We need the rotating outer housing of a drone's propeller motor, 1,600 a year. Heights count up the rotor axis from the motor's mounting flange.

Inside stands a stator 62 mm across, with windings up to z 31. A bonded magnet ring surrounds it with a 0.4 mm air gap: 69.32 outside, 17 high, upper face at z 28. A shim 14 mm across ends at z 37.5, and there the housing rests on it. The 8 mm shaft is pressed in above that and has an 11 mm head, whose underside is at z 43.

The propeller hub, 28 mm across at its middle, sits at z 43 too. Two M3 screws, 9.5 mm either side of the axis, hold it and reach down to z 37.6.

It turns at up to 5,600 rpm, passes 1.8 N m and lifts 62 N. Spray falls on it from above.

With an air gap of 0.4 mm, the magnet seat must run true to the shaft. The bell is therefore turned from 6061-T6 bar, with the 69.4 mm seat and the 8 mm bore cut in one chucking. The shaft's press and the glue line then add little error.

Above the seat the bore steps in to 68 mm, and this shoulder sets the ring's height at z 28. The outside is 72 mm. Seven shallow grooves and a seam line run round it; at the grooves the wall over the magnets is still 1 mm. The 70 g ring adds only about 126 N of hoop pull at full speed, 7 MPa even if this wall took it all.

The ceiling lies at z 37.5, 6.5 mm above the windings. A 28 mm boss rises to z 43 to seat the propeller hub, and its 5.5 mm of thickness gives the two M3 screws their thread. Round it the top falls away at 4 degrees, so spray runs off. Anodising protects it.

The model, in CadQuery:

```python
"""Motor bell."""

import math
import cadquery as cq

SIDES = (1, -1)
LEAD_IN = 0.4
BEARING_BORE = 8
BEARING_W = 5
UPPER_BEARING_Z = 31.5
SHIM_T = 1
STATOR_Z = 12
STATOR_H = 15
BELL_D, BELL_BORE, BELL_FROM, BELL_SHOULDER_Z, BELL_ROUND, BELL_SLOPE = 72, 69.4, 4, 36.5, 3, 4
CEILING_Z = UPPER_BEARING_Z + BEARING_W + SHIM_T
MAGNET_STOP_Z, MAGNET_STOP_D = STATOR_Z + STATOR_H + 1, 68
BOSS_D, BOSS_Z = 28, 43
GROOVES, GROOVE_Z, GROOVE_PITCH, GROOVE_W, GROOVE_DEEP = 7, 7, 3.3, 1.5, 0.3
BELL_SEAM_Z, BELL_SEAM_W, BELL_SEAM_DEEP = 30.5, 1, 0.6
HUB_SCREW_X = 9.5


def sin(degrees):
    return math.sin(math.radians(degrees))


def cos(degrees):
    return math.cos(math.radians(degrees))


HUB_SCREWS = [(s * HUB_SCREW_X, 0) for s in SIDES]
CROWN_R, CROWN_Z = BELL_D / 2 - BELL_ROUND * (1 - sin(BELL_SLOPE)), BELL_SHOULDER_Z + BELL_ROUND * cos(BELL_SLOPE)  # where the shoulder runs into the top


def bell_top(radius):
    """The height of the bell's shallow cone, which sheds spray."""
    return CROWN_Z + (CROWN_R - radius) * sin(BELL_SLOPE) / cos(BELL_SLOPE)


# With its magnets and shaft it is balanced to G6.3, by epoxy putty inside its rim
bell = (
    cq.Workplane("XZ")
    .moveTo(0, BELL_FROM)
    .lineTo(BELL_D / 2, BELL_FROM)
    .lineTo(BELL_D / 2, BELL_SHOULDER_Z)
    .tangentArcPoint((CROWN_R, CROWN_Z), relative=False)
    .lineTo(0, bell_top(0))
    .close()
    .revolve(360, (0, 0), (0, 1))
)

base = cq.Workplane("XY", origin=(0, 0, BELL_FROM))
bell = (
    bell.union(base.circle(BOSS_D / 2).extrude(BOSS_Z - BELL_FROM))
    .cut(base.circle(BELL_BORE / 2).extrude(MAGNET_STOP_Z - BELL_FROM))
    .cut(base.circle(MAGNET_STOP_D / 2).extrude(CEILING_Z - BELL_FROM))
    .cut(cq.Workplane("XY").circle(BEARING_BORE / 2).extrude(BOSS_Z))
)
bell = bell.faces(">Z").edges(cq.selectors.RadiusNthSelector(0)).chamfer(LEAD_IN)

grooves = (
    cq.Workplane("XZ")
    .pushPoints([(BELL_D / 2 - GROOVE_DEEP, GROOVE_Z + k * GROOVE_PITCH) for k in range(GROOVES)])
    .rect(1, GROOVE_W, centered=False)
    .revolve(360, (0, 0), (0, 1))
)
seam = (
    cq.Workplane("XZ")
    .pushPoints([(BELL_D / 2 - BELL_SEAM_DEEP, BELL_SEAM_Z)])
    .rect(1, BELL_SEAM_W, centered=False)
    .revolve(360, (0, 0), (0, 1))
)
screw_holes = cq.Workplane("XY").pushPoints(HUB_SCREWS).circle(3 / 2).extrude(BOSS_Z)

result = bell.cut(grooves).cut(seam).cut(screw_holes)
```
